When an operator teaches the robot and runs its base axis to the end, a steel pin should touch the stop softly. The pin is 20 mm in diameter, upright, and travels on a 123 mm radius. It meets the side of a steel tongue: a flat face 20 mm high and about 44 mm long, with the line of contact 5 mm from the start of the flat. Design the cushion for that face.

At the end of permitted travel the pin stands 6 mm from bare steel, and it must not touch yet. A teaching touch brings about 0.8 J. In a runaway the force exceeds 9.7 kN; the cushion may then be destroyed. Grease and dust get there. Both sides of the tongue need one, so 600 a year.

Only the gentle touch has to be cushioned, so a flat piece of rubber is enough. At 3 mm thick it takes half of the 6 mm gap. The other 3 mm is 1.4° of free travel, so the pad isn't rubbed in normal work. If it gives 1.5 mm, 0.8 J means a mean force of about 530 N.

An 18 mm square leaves 1 mm to each edge of the 20 mm face and covers the line of contact with length to spare. NBR withstands the grease. The shape is a plain square with 2 mm corners, stamped from sheet with a steel-rule die. It has no holes and both faces are alike, so it is glued on either flank.

The part in build123d (millimetres):

```python
"""Stop pad. Cushions a touch at teaching speed."""

import math
from collections import namedtuple
from build123d import *

STOCK = 3  # on cast faces that are machined
LEAD = 0.5  # lead-in chamfer
DRILL_POINT = 140
PITCH = {3: 0.5, 4: 0.7, 5: 0.8, 6: 1, 8: 1.25, 10: 1.5, 12: 1.75, 16: 2}
WAYS = {"+X": (1, 0, 0), "-X": (-1, 0, 0), "+Y": (0, 1, 0), "-Y": (0, -1, 0), "+Z": (0, 0, 1), "-Z": (0, 0, -1)}


def facing(way, x=0, y=0, z=0):
    """The plane through a point that looks that way."""
    return Plane((x, y, z), (0, 1, 0) if "X" in way else (1, 0, 0), WAYS[way])


def spots(way, level, points):
    """Planes at a level along an axis; points are (y, z) on an X face, (x, z) on a Y face and (x, y) on a Z face."""
    k = "XYZ".index(way[1])
    return [facing(way, *p[:k], level, *p[k:]) for p in points]


def four(width, height, centre=(0, 0)):
    return [(centre[0] + u * width / 2, centre[1] + v * height / 2) for u, v in ((1, 1), (-1, 1), (-1, -1), (1, -1))]


def oblong(width, height, r, centre=(0, 0)):
    return [(*p, r) for p in four(width - 2 * r, height - 2 * r, centre)]


def outline(corners, inset=0):
    """The face inside lines and arcs that run round the circles."""
    circles = [(Vector(u, v), r - inset) for u, v, r in corners]
    if len(circles) == 1:
        return Face(Wire.make_circle(circles[0][1], Plane(circles[0][0])))
    normals = []
    for (a, ra), (b, rb) in zip(circles, circles[1:] + circles[:1]):
        along, lean = (b - a).normalized(), (ra - rb) / (b - a).length
        normals.append(along * lean + Vector(along.Y, -along.X) * math.sqrt(1 - lean * lean))
    edges = []
    for k, (centre, r) in enumerate(circles):
        before, after, (following, rf) = normals[k - 1], normals[k], circles[(k + 1) % len(circles)]
        turn = math.degrees(math.atan2(before.cross(after).Z, before.dot(after))) % math.copysign(360, r)
        edges.append(Edge.make_three_point_arc(centre + before * r, centre + before.rotate(Axis.Z, turn / 2) * r, centre + after * r))
        edges.append(Edge.make_line(centre + after * r, following + after * rf))
    return Face(Wire(edges))


def layer(axis, level, corners, inset=0):
    """An outline laid across an axis at that level."""
    return {"X": Plane.YZ.offset(level), "Y": Plane.XZ.offset(-level), "Z": Plane.XY.offset(level)}[axis] * outline(corners, inset)


def prism(axis, start, end, corners, inset=0):
    return Solid.extrude(layer(axis, start, corners, inset), Vector(WAYS["+" + axis]) * (end - start))


def block(x0, x1, y0, y1, z0, z1, edge=0):
    box = Solid.make_box(x1 - x0, y1 - y0, z1 - z0, Plane((x0, y0, z0)))
    return box.fillet(edge, box.edges()) if edge else box


Facing = namedtuple("Facing", "name way level corners hole stock", defaults=(0, STOCK + 1))
Pocket = namedtuple("Pocket", "name way level corners depth stock", defaults=(0,))
Seat = namedtuple("Seat", "name way level points d depth cored fit stock", defaults=(0, False, 0))
Drilled = namedtuple("Drilled", "name way level points d depth")
Reamed = namedtuple("Reamed", "name way level points d depth")
Tapped = namedtuple("Tapped", "name way level points d depth pitch", defaults=(None,))


def pilot(hole):
    """Diameter and full depth of the drill for a hole."""
    if isinstance(hole, Tapped):
        pitch = hole.pitch or PITCH[hole.d]
        return round(hole.d - pitch + 0.001, 1), hole.depth + 2 * pitch
    return (hole.d - 0.2, hole.depth + 1) if isinstance(hole, Reamed) else (hole.d, hole.depth)


def hollows(feature):
    """The solids that a feature takes away."""
    sign = 1 if "+" in feature.way else -1
    if isinstance(feature, (Facing, Pocket)):
        floor = feature.level - sign * getattr(feature, "depth", 0)
        return [prism(feature.way[1], floor, feature.level + sign * feature.stock, feature.corners)]
    r = feature.d / 2
    if isinstance(feature, Seat):
        mouth = [(r + LEAD, 0), (r, -LEAD)] if feature.fit else [(r, feature.stock)]
        points = [(0, mouth[0][1]), *mouth, (r, -feature.depth), (0, -feature.depth)]
    else:
        drill, depth = pilot(feature)
        beyond = [] if isinstance(feature, Drilled) else [(drill / 2, -feature.depth), (drill / 2, -depth)]
        points = [(0, 0), (r, 0), (r, -feature.depth), *beyond, (0, -depth - drill / 2 / math.tan(math.radians(DRILL_POINT / 2)))]
    tool = Solid.revolve(Face(Wire.make_polygon([(u, 0, z) for u, z in points])), 360, Axis.Z)
    return [tool.moved(plane.location) for plane in spots(feature.way, feature.level, feature.points)]


def machine(*features):
    """Cuts the features, one after the other, from the part that is being built."""
    for feature in features:
        add(hollows(feature), mode=Mode.SUBTRACT, clean=False)


Sheet = namedtuple("Sheet", "thickness corners openings bends", defaults=((), ()))
BEND_K = 0.38


def bend_allowance(thickness, angle=90):
    return math.radians(abs(angle)) * thickness * (1 + BEND_K)


def blank(sheet):
    """The piece in the flat."""
    with BuildSketch() as flat:
        add(outline(sheet.corners))
        for opening in sheet.openings:
            add(outline(opening), mode=Mode.SUBTRACT)
    return flat.sketch.face()


def fold(sheet):
    """Adds the flats and the bends of a sheet, from -x onward, to the part that is being built."""
    flat, t, place, start, far = blank(sheet), sheet.thickness, Location(), -1000, 1000
    for line, angle in (*sheet.bends, (far, 0)):
        zone = bend_allowance(t, angle)
        end = line - zone / 2
        leg = Solid.extrude(flat, (0, 0, t)) & block(start, end, -far, far, -1, t + 1)
        add(leg.moved(place))
        if angle:
            hinge = Vector(end, 0, 2 * t if angle > 0 else -t)
            add(Solid.revolve(leg.faces().sort_by(Axis.X)[-1], abs(angle), Axis(hinge, (0, -angle, 0))).moved(place))
            place = place * Pos(hinge) * Rot(0, -angle, 0) * Pos(-hinge) * Pos(-zone, 0, 0)
        start = end + zone


def sheet_piece(sheet, *features):
    with BuildPart() as piece:
        if sheet.bends:
            fold(sheet)
        else:
            extrude(blank(sheet), sheet.thickness, dir=(0, 0, 1))
        machine(*features)
    return piece.part


STOP_PAD = Sheet(3, oblong(18, 18, 2))

result = sheet_piece(STOP_PAD)
```
